A reach truck's drive motor, 206 mm across and 326 mm tall with its brake, stands on a plate at z 543 mm beside the driver's feet and needs a guard, 200 a year. From the motor's axis, with x forward and y left, the guard has a footwell beyond y 155, a bulkhead at x 244, and a rear wall on a 1,739 mm arc about (1525, 0) that is a door sill, ending at z 600, and must be followed to the doorpost at y −417; the plate runs through from bulkhead to rear wall only at y 144 to 251. It also props a seat deck at z 895, with seat and driver weighing 130 kg, lets the motor's warm air out, keeps a 12 mm test finger out, and lifts off with the deck.

One bent wall can do both jobs, guard and prop. I make it of 3.04 mm S235 sheet, laser cut and rolled, and weld it under the seat deck, so that the two lift off together.

The left flank runs at y 150 from just behind the bulkhead. It stands on the plate, where that runs through from front to rear, and carries the deck. A 100 mm radius leads into the rear part, which follows the wall with a gap of 5 mm. The bend also keeps the tall sheet from buckling: the load is only 1.3 kN, and a flat sheet alone would be floppy at this height.

The wall is 352 mm high, from plate to deck. Seven slots of 220 × 10 mm in the flank give about 150 cm² for air. They are 10 mm high, so the test finger can't enter.

Two other places have to be shut to it. Outside the round corner, where the plate stops short of the rear wall, the bend alone would leave a hole up to 26 mm across, from the footwell down to the gearbox that turns under the plate. So I weld a corner piece of the same sheet to the foot of the bend. It laps over the plate's edge and fills the corner up to 6 mm from the rear wall. And above the sill, the rear part runs on to 3.5 mm from the doorpost; if it were 12 mm shorter, the gap would be 15 mm and let the finger in.

The part in CadQuery (millimetres):

```python
"""Hood."""

import math
import cadquery as cq

T3 = 3.04
T19 = 19.05
T25 = 25.4
WHEELBASE = 1525
STERN_R = 1750
BULK_X = 244
SEAT_Z = 895
HOOD_Y = 150
CASE_TOP = 432
RING_Z = CASE_TOP + T19
SLEW_Z = RING_Z + 30
REGISTER = 3
PLATE_Z = SLEW_Z + 40 - REGISTER
PLATE_TOP = PLATE_Z + T25
BEND_R = 100


def hood_line(depth):
    """The plan of the motor hood: along the stern, round the corner and forward to the bulkhead.

    Its points, from the bulkhead, at a depth within the sheet."""
    r = STERN_R - 16
    first, last = math.radians(-13), math.radians(1)

    def at(radius, angle, centre=(WHEELBASE, 0)):
        return (centre[0] - radius * math.cos(angle), centre[1] + radius * math.sin(angle))

    x, y = at(r - BEND_R, last)
    run = (HOOD_Y - BEND_R - y) / math.cos(last)
    bend = (x + run * math.sin(last), HOOD_Y - BEND_R)
    end = at(r - depth, first)
    return [
        (BULK_X - 2, HOOD_Y - depth),
        *[at(BEND_R - depth, a, bend) for a in (math.pi / 2, (math.pi / 2 + last) / 2, last)],
        *[at(r - depth, a) for a in (last, (first + last) / 2, first)],
        (end[0] - 24 * math.sin(first), end[1] - 24 * math.cos(first)),  # ends close to the doorpost
    ]


outer, inner = hood_line(0), hood_line(T3)

hood = (
    cq.Workplane("XY", origin=(0, 0, PLATE_TOP))
    .moveTo(*outer[0])
    .lineTo(*outer[1])
    .threePointArc(outer[2], outer[3])
    .lineTo(*outer[4])
    .threePointArc(outer[5], outer[6])
    .lineTo(*outer[7])
    .lineTo(*inner[7])
    .lineTo(*inner[6])
    .threePointArc(inner[5], inner[4])
    .lineTo(*inner[3])
    .threePointArc(inner[2], inner[1])
    .lineTo(*inner[0])
    .close()
    .extrude(SEAT_Z - PLATE_TOP)
)

# The corner piece, from the foot of the bend over the plate's edge to 6 from the rear wall; its last two edges lie within the bent sheet
corner = (
    cq.Workplane("XY", origin=(0, 0, PLATE_TOP))
    .polyline([(-171, 127), (-202, HOOD_Y), (-206, 100), (-207, 62), (-196, 97)])
    .close()
    .extrude(T3)
)

# for cooling
slots = (
    cq.Workplane("XZ", origin=(50, HOOD_Y, 735))
    .rarray(1, 30, 1, 7)
    .slot2D(220, 10)
    .extrude(T3)
)

result = hood.union(corner).cut(slots)
```
